Joins a rubber wrist bellows to the shell of an artificial hand, and lets the wires through. Datum: the axis of its fixing screw, at the bellows' mid-height; x toward the fingers.
- Shell: an M4 screw from above. The shell's inner face is at z = 5.5. The pocket is 34.6 wide, ends at x = 6.2 and is open below and behind.
- Bellows: starts at x = -16. Its cuff is 34.05 × 10.45 inside, 5 deep, and is glued.
- Wires: six of 0.6 mm and two of 1.3 mm come up from below, ahead of the bellows. They are gripped by a split silicone seal, 24.8 × 5.2 × 3.6 as moulded, which needs about 15% squeeze in height and must come out for service.
- A 0.8 mm check cord from the forearm ties on here and may pull 50 N.
- Sweat, rain. 150 a year.

A hollow body with an inner wall, a stepped seat and a cord eye suits sintered nylon; 150 a year would not pay for a mould with its cores.

The body is 34 × 11 mm and 22 long, with walls of 1.6 mm, and 1.3 at the sides. A 5 mm spigot, 34 × 10.4, goes into the bellows' cuff with a thin glue gap. A 10 mm boss holds a melted-in M4 insert, since the screw will be undone for service.

The seal's seat is 24 × 4.4, so the 5.2 mm seal is squeezed by 15%. A lip, 0.5 mm high, keeps it in at each end, and the front one is chamfered so that the seal can be pushed in and drawn out. A window in the floor ahead of the seat admits wires and seal.

The cord's eye is a 2.4 mm wide post joined to floor and wall. The 1.6 mm behind its hole shears at 50 / (2 × 1.6 × 2.4) = 6.5 MPa.

The model, in CadQuery:

```python
"""Terminal. From its screw; the leads come in by the window in its floor, and pass a wall whose seat holds their seal."""

import cadquery as cq

CORD_HOLE = 1.2
TERMINAL, TERMINAL_W, TERMINAL_H, TERMINAL_WALL = (-16, 6), 34, 11, 1.6
SEAL_X = (-14, -9.8)
SEAL_W = 24
SEAL_H = 4.4
SEAL_R = 2
SEAL_LIP = (1, 0.5)
CORD_EYE = (-17.4, -2.8)
BELLOWS_W = 38
BELLOWS_H = 14.4
BELLOWS_R = 5.5
SPIGOT_STEP = 2
SPIGOT_L = 5
SPIGOT_WALL = 1
SPIGOT_W, SPIGOT_H, SPIGOT_R = BELLOWS_W - 2 * SPIGOT_STEP, BELLOWS_H - 2 * SPIGOT_STEP, BELLOWS_R - SPIGOT_STEP
TIE_POST_D = 2.4


def slab(x, y, z):
    """A box between two values of x, of y and of z; a single number is a width about the middle."""
    spans = [sorted(s) if isinstance(s, tuple) else (-s / 2, s / 2) for s in (x, y, z)]
    return cq.Workplane("XY").box(*(b - a for a, b in spans), centered=False).translate(tuple(a for a, _ in spans))


def rounded(x0, x1, width, height, radius):
    """A bar along x with rounded corners, from x0 to x1."""
    profile = cq.Sketch().rect(width, height).vertices().fillet(radius)
    return cq.Workplane("YZ", origin=(x0, 0, 0)).placeSketch(profile).extrude(x1 - x0)


(rear, front), wall = TERMINAL, (SEAL_X[0] - SEAL_LIP[0], SEAL_X[1] + SEAL_LIP[0])

terminal = (
    rounded(rear, front, TERMINAL_W, TERMINAL_H, 2.2)
    .union(rounded(rear - SPIGOT_L, rear, SPIGOT_W, SPIGOT_H, SPIGOT_R))
    .faces("<X or >X").edges().chamfer(0.3)
)
terminal = terminal.cut(
    rounded(
        rear - SPIGOT_L - TERMINAL_WALL, front - TERMINAL_WALL,
        SPIGOT_W - 2 * SPIGOT_WALL - 0.6, TERMINAL_H - 2 * TERMINAL_WALL, 2.4,
    )
)
terminal = terminal.union(slab(wall, TERMINAL_W - 2, TERMINAL_H - 2))
for (x0, x1), step in ((SEAL_X, 0), (wall, SEAL_LIP[1])):
    terminal = terminal.cut(rounded(x0, x1, SEAL_W - 2 * step, SEAL_H - 2 * step, SEAL_R - step))
terminal = terminal.edges(
    cq.selectors.BoxSelector(
        (wall[1] - 0.01, -SEAL_W / 2, -SEAL_H / 2),
        (wall[1] + 0.01, SEAL_W / 2, SEAL_H / 2),
    )
).chamfer(SEAL_LIP[1])

post = slab((CORD_EYE[0] - 2.2, wall[0]), TIE_POST_D, (1 - TERMINAL_H / 2, CORD_EYE[1] + 1.7))
eye = cq.Workplane("XZ").moveTo(*CORD_EYE).circle(CORD_HOLE / 2).extrude(TIE_POST_D / 2, both=True)
terminal = terminal.union(post).cut(eye)

boss = cq.Workplane("XY", origin=(0, 0, -1)).circle(10 / 2).extrude(TERMINAL_H / 2 + 1)
bore = cq.Workplane("XY", origin=(0, 0, -1)).circle(5 / 2).extrude(TERMINAL_H / 2 + 1)  # for an M4 insert
terminal = terminal.union(boss).cut(bore)
terminal = terminal.cut(slab((wall[1], front), SEAL_W + 2, (-TERMINAL_H, -1)))

result = terminal
```
